A toy car's steering motor must shift a rack 10.5 mm to either side while its output turns 50 degrees, through one gear on the motor's cross axle. The axle is 4.7 mm across with 1.8 mm arms; the ABS rack has module 1 teeth at 20 degrees, 6.4 mm wide, with its pitch line 12 mm below the axle, and there is 8.4 mm of room along the axle between a bush and the frame. The motor stalls at 0.12 N m against the steering stop, the gear runs dry, students push it on by hand, and 100,000 are made a year.

The travel fixes the pitch radius: 10.5 mm / 0.873 rad = 12 mm. At module 1 that is 24 teeth and a tip diameter of 26 mm.

Acetal slides well on ABS without grease and is stiff enough for the teeth. At stall a tooth carries 0.12 N m / 12 mm = 10 N. With a 3.8 mm face and a form factor of 0.33 that is 8 MPa, so a wider gear would only cost material. The rack is 1.3 mm wider on each side and takes up any offset.

The hub needs more length than the teeth. It is 7.8 mm long, so the gear sits square on the axle and fills its place beside the bush. The cross hole grips over a 2 mm land in the middle and has draft beyond it, so that a hand can slide the gear on.

Four round 4.9 mm holes stand in bosses about the hub. The mould parts at half width and needs no slides.

CAD program (build123d, mm):

```python
"""Steering gear."""

import math
from build123d import *

M = 8
BEAM_T = 7.8
HOLE_D = 4.9
AXLE_D = 4.7
AXLE_ARM = 1.8
AXLE_GRIP, AXLE_TIP_GRIP, GRIP_L = 0.02, 0.01, 2  # a cross hole grips over a short land only, and slides at 15 to 40 N
DRAFT = 0.6
STEER_TEETH, STEER_FACE = 24, 3.8
BACKLASH = 0.2
SIDES = (-1, 1)


def discs(d, spots=((0, 0),)):
    with BuildSketch() as s:
        with Locations(*spots):
            Circle(d / 2)
    return s.sketch


def polygon(points, r=0):
    with BuildSketch() as s:
        with BuildLine():
            Polyline(*points, close=True)
        make_face()
        if r:
            fillet(s.vertices(), r)
    return s.sketch if s.face().normal_at().Z > 0 else Sketch([-s.face()])


def polar(r, degrees):
    return (r * math.cos(math.radians(degrees)), r * math.sin(math.radians(degrees)))


def pad(outline, z0, z1, draft=0, plane=Plane.XY, mode=Mode.ADD):
    """Extrudes the outline from height z0 to z1; with draft it narrows toward z1."""
    solid = extrude(outline, abs(z1 - z0), taper=draft, mode=Mode.PRIVATE)
    solid = plane.offset(z0).location * (solid if z1 > z0 else solid.mirror(Plane.XY))
    if mode != Mode.PRIVATE:
        add(solid, mode=mode)
    return solid


def pocket(outline, z0, z1, draft=0, plane=Plane.XY):
    pad(outline, z0, z1, draft, plane, Mode.SUBTRACT)


def turned(profile, places=(Location(),), mode=Mode.ADD):
    """Revolves (radius, height) points, or a sketch of them, about z at each place."""
    sketch = profile if isinstance(profile, Sketch) else polygon(profile)
    solid = revolve(Plane.XZ * sketch, Axis.Z, mode=Mode.PRIVATE)
    add([place * solid for place in places], mode=mode)


def cross(arm=AXLE_ARM, d=AXLE_D):
    """The section of a cross axle."""
    with BuildSketch() as s:
        Rectangle(M, arm)
        Rectangle(arm, M)
        Circle(d / 2, mode=Mode.INTERSECT)
    return s.sketch


def cross_socket(wider=0):
    """Grips an axle by its flanks; the tips centre it."""
    return cross(AXLE_ARM - AXLE_GRIP + wider, AXLE_D - AXLE_TIP_GRIP + wider)


def cross_hole(z0, z1, spot=(0, 0), plane=Plane.XY):
    """A socket for a cross axle: a land in its middle is straight and grips, its ends have draft."""
    lead = (z1 - z0 - GRIP_L) / 2
    mouth = Pos(spot) * cross_socket(2 * lead * math.tan(math.radians(DRAFT)) + AXLE_GRIP)
    pocket(Pos(spot) * cross_socket(), z0 + lead, z1 - lead, plane=plane)
    for end, way in ((z0, lead), (z1, -lead)):
        pocket(mouth, end, end + way, DRAFT, plane)


def toothed(teeth, flank):
    """A gear's outline, one tooth on +x. flank: (radius, half angle) at the root, then at three points of the involute."""
    edges = []
    for k in range(teeth):
        mid = 360 * k / teeth
        up, down = ([polar(r, mid + way * a) for r, a in flank] for way in SIDES)
        radial = flank[1][0] > flank[0][0]
        edges += ([Edge.make_line(*up[:2])] if radial else []) + [Edge.make_three_point_arc(*up[1:]), Edge.make_line(up[-1], down[-1])]
        edges += [Edge.make_three_point_arc(*down[:0:-1])] + ([Edge.make_line(down[1], down[0])] if radial else [])
        edges.append(Edge.make_line(down[0], polar(flank[0][0], mid + 360 / teeth - flank[0][1])))
    return Sketch([Face(Wire(edges))])


def spur(module, teeth, pressure=20, addendum=1, dedendum=1.25, thinning=BACKLASH / 2):
    pitch = module * teeth / 2
    base, root, tip = pitch * math.cos(math.radians(pressure)), pitch - dedendum * module, pitch + addendum * module

    def involute(r):
        roll = math.acos(min(base / r, 1))
        return math.tan(roll) - roll

    def half(r):
        return math.degrees(math.pi / 2 / teeth - thinning / 2 / pitch + involute(pitch) - involute(r))

    foot = max(base, root)
    return toothed(teeth, [(r, half(r)) for r in (root, foot, (foot + tip) / 2, tip)])


spots = [(a * M / 2, b * M / 2) for a in SIDES for b in SIDES]
with BuildPart() as part:
    pad(spur(1, STEER_TEETH), -STEER_FACE / 2, STEER_FACE / 2)
    pad(discs(7.2, [(0, 0), *spots]), -BEAM_T / 2, BEAM_T / 2)
    turned([(0, M / 2), (HOLE_D / 2 + 0.05, M / 2), (HOLE_D / 2, 0), (HOLE_D / 2 + 0.05, -M / 2), (0, -M / 2)], [Pos(spot) for spot in spots], Mode.SUBTRACT)
    cross_hole(-BEAM_T / 2, BEAM_T / 2)

result = part.part
```
